Three slotted fingers on a gearbox's input hub must be squeezed onto a motor shaft of 38 through a slit bush, or onto one of 48 without the bush. The fingers are 54.96 outside over their outer 16, and 53 over the 6 behind that. The joint has to hold 255 N m, the emergency stop, by friction.

One tool reaches it: an 8 mm hexagon key that comes straight down from above, 36 beside the axis, in line with the middle of the fingers' 22 length. The hub has a 4.5 radial hole at that middle, pointing up, through which this part can be kept in place while it is open.

It spins at up to 4,000 rpm in a bore of 102, so it must run in balance. The space is dry. 300 a year, to be tightened and released at each motor change.

One key position means one screw, so this is a ring with a single slit of 2. I turn it from tempered 42CrMo4, 98 outside, 55 inside and 22 wide, which leaves 2 to the bore around it.

An M10 crosses the slit 36 from the axis, with 3 of wall between its clearance hole and the ring's bore. Its head seats 10 above the slit's middle, in a counterbore open to the side. The screw is of class 12.9, as an 8.8 takes only some 50 N m. At 60 N m I estimate a grip of some 330 N m, to be confirmed by a slip test.

The screw and its pocket upset the balance. Two 14 mm holes on a 77 circle, at 174 and 222 degrees from the slit, correct it. They also thin the ring opposite the slit, so it closes more easily.

A 4 mm hole at the top holds a spring pin that reaches into the hub's hole. The surface is blackened.

The model, in CadQuery:

```python
"""Clamp ring, about its z axis: z = 0 is the face toward the gearbox, y is up, and the slit lies on +x."""

import math
import cadquery as cq

edge = 0.5
lead = 1
screw_d, screw_clear_d, screw_counterbore_d = 10, 11, 17  # at 60 N m it holds some 330 N m on the motor's shaft
keeper_d = 4
collet_d = 55
clamp_d, clamp_width, clamp_offset, clamp_seat, clamp_slit = 98, 22, 36, 10, 2
balance_circle, balance_angles, balance_hole_d = 77, [174, 222], 14


def polar(radius, degrees):
    return radius * math.cos(math.radians(degrees)), radius * math.sin(math.radians(degrees))


def around(circle, angles):
    return [polar(circle / 2, a) for a in angles]


def from_top(x, height, z):
    return cq.Workplane(cq.Plane(origin=(x, height, z), xDir=(1, 0, 0), normal=(0, 1, 0)))


ring = (
    cq.Workplane("XY")
    .circle(clamp_d / 2)
    .circle(collet_d / 2)
    .extrude(clamp_width)
    .faces(">Z").edges().chamfer(edge)
    .faces("<Z").edges(cq.selectors.RadiusNthSelector(-1)).chamfer(edge)
    .faces("<Z").edges(cq.selectors.RadiusNthSelector(0)).chamfer(lead)
)

clearance = from_top(clamp_offset, 0, clamp_width / 2).circle(screw_clear_d / 2).extrude(clamp_d / 2)
thread = from_top(clamp_offset, 0, clamp_width / 2).circle(screw_d / 2).extrude(-clamp_d / 2)
counterbore = from_top(clamp_offset, clamp_seat, clamp_width / 2).circle(screw_counterbore_d / 2).extrude(clamp_d / 2)
side_opening = (  # the counterbore is open to the side
    from_top(clamp_offset, clamp_seat, clamp_width / 2)
    .center(clamp_d / 8, 0)
    .rect(clamp_d / 4, screw_counterbore_d)
    .extrude(clamp_d / 2)
)
ring = ring.cut(clearance).cut(thread).cut(counterbore).cut(side_opening)

slit = cq.Workplane("XY").box(clamp_d, clamp_slit, clamp_width, centered=(False, True, False))
balance_holes = (  # they balance the ring with its screw, and let it bend
    cq.Workplane("XY")
    .pushPoints(around(balance_circle, balance_angles))
    .circle(balance_hole_d / 2)
    .extrude(clamp_width)
)
keeper_hole = from_top(0, 0, clamp_width / 2).circle(keeper_d / 2).extrude(clamp_d)

result = ring.cut(slit).cut(balance_holes).cut(keeper_hole)
```
